Design the drive shaft of a small oil pump that turns at up to 1,800 rpm with 0.7 N·m. Measured from the drive end, a coupling with a 5 mm slot for an 8 mm shaft grips the first 10 mm, and a lip seal for 8 mm runs at 17 mm, pushed on over that end. Bearing bores of 8 H7 run from 19 to 44.5 mm and from 59.5 to 66.5 mm, where the second narrows to 7.8 mm across down to a blind floor at 67 mm. Between them sits a sliding rotor with an 8 mm bore, driven by a 2 × 2 × 10 key whose top stands 4.8 mm from the axis; its face toward the drive end has a recess 9.8 mm across and 2 deep. Oil pressure pushes the rotor sideways with 150 N, and the rotor must carry no end thrust. The yearly need is 4,000.

The lip and two plain bearings need a hard, smooth surface, so I turn the shaft from C45, induction harden it and grind it. The seal land is 7.98 mm; the journals are 7.96 mm, for 0.04 mm of play.

Flats 4.93 mm across run 11.5 mm and end in 30° ramps, which lead the seal's lip up instead of cutting it. Torsion there is only about 15 MPa.

A collar 9.5 mm across and 1.5 thick starts at 44.65 mm and fits inside the rotor's recess. It meets the bearing's end face one way, and the shaft's end at 66.85 mm meets the blind floor the other way, each after 0.15 mm, so the rotor takes no thrust. Undercuts beside the collar let the grinding wheel run out. The keyway is closed at both ends, from 48 to 58 mm, and traps the key.

The model, in CadQuery:

```python
"""Shaft. Origin: the drive end."""

import math
import cadquery as cq

BODY_H = 40
POCKET_DEPTH = 15
FLOOR_Z = BODY_H - POCKET_DEPTH
SHAFT_D, SHAFT_OUT, SHAFT_CHAMFER = 7.98, 19.5, 0.5
FLATS, FLATS_L = 4.93, 11.5
RAMP, SEAL_LAND_L = 30, 18.5  # the flats run out on a ramp that leads the seal's lip up
RUNNING_D, STUB_CHAMFER = 7.96, 1  # journals and rotor seat, 0.04 free in 8 H7
END_FLOAT = 0.15  # each way: the collar meets the bearing's end face, the shaft's end the blind floor, and the rotor takes no thrust
COLLAR_D, COLLAR_T, UNDERCUT_D, UNDERCUT_W = 9.5, 1.5, 7.6, 1.1
KEY_W, KEY_L, KEY_X, KEY_Z = 2, 10, 2.8, 53  # DIN 6885 A
COLLAR_Z = SHAFT_OUT + FLOOR_Z + END_FLOAT
STUB_FLOOR = 7.5
SHAFT_L = SHAFT_OUT + BODY_H + STUB_FLOOR - END_FLOAT


def tan(degrees):
    return math.tan(math.radians(degrees))


def turned(*points):
    """A solid of revolution about z from its outline of (radius, z)."""
    return cq.Workplane("XZ").polyline(points).close().revolve(360, (0, 0, 0), (0, 1, 0))


r, run, cut, top = SHAFT_D / 2, RUNNING_D / 2, UNDERCUT_D / 2, COLLAR_Z + COLLAR_T
shaft = turned((0, 0), (r - SHAFT_CHAMFER, 0), (r, SHAFT_CHAMFER), (r, SEAL_LAND_L), (run, SEAL_LAND_L),
               (run, COLLAR_Z - UNDERCUT_W), (cut, COLLAR_Z - UNDERCUT_W), (cut, COLLAR_Z), (COLLAR_D / 2, COLLAR_Z),
               (COLLAR_D / 2, top), (cut, top), (cut, top + UNDERCUT_W), (run, top + UNDERCUT_W),
               (run, SHAFT_L - STUB_CHAMFER), (run - STUB_CHAMFER, SHAFT_L), (0, SHAFT_L))

flat = (
    cq.Workplane("XZ")
    .polyline([(FLATS / 2, 0), (SHAFT_D, 0), (SHAFT_D, FLATS_L + (SHAFT_D - FLATS / 2) / tan(RAMP)), (FLATS / 2, FLATS_L)])
    .close()
    .extrude(SHAFT_D, both=True)
)
keyway = (
    cq.Workplane("YZ")
    .workplane(offset=KEY_X)
    .center(0, KEY_Z)
    .slot2D(KEY_L, KEY_W, 90)
    .extrude(KEY_W)
)

result = shaft.cut(flat).cut(flat.mirror("YZ")).cut(keyway)
```
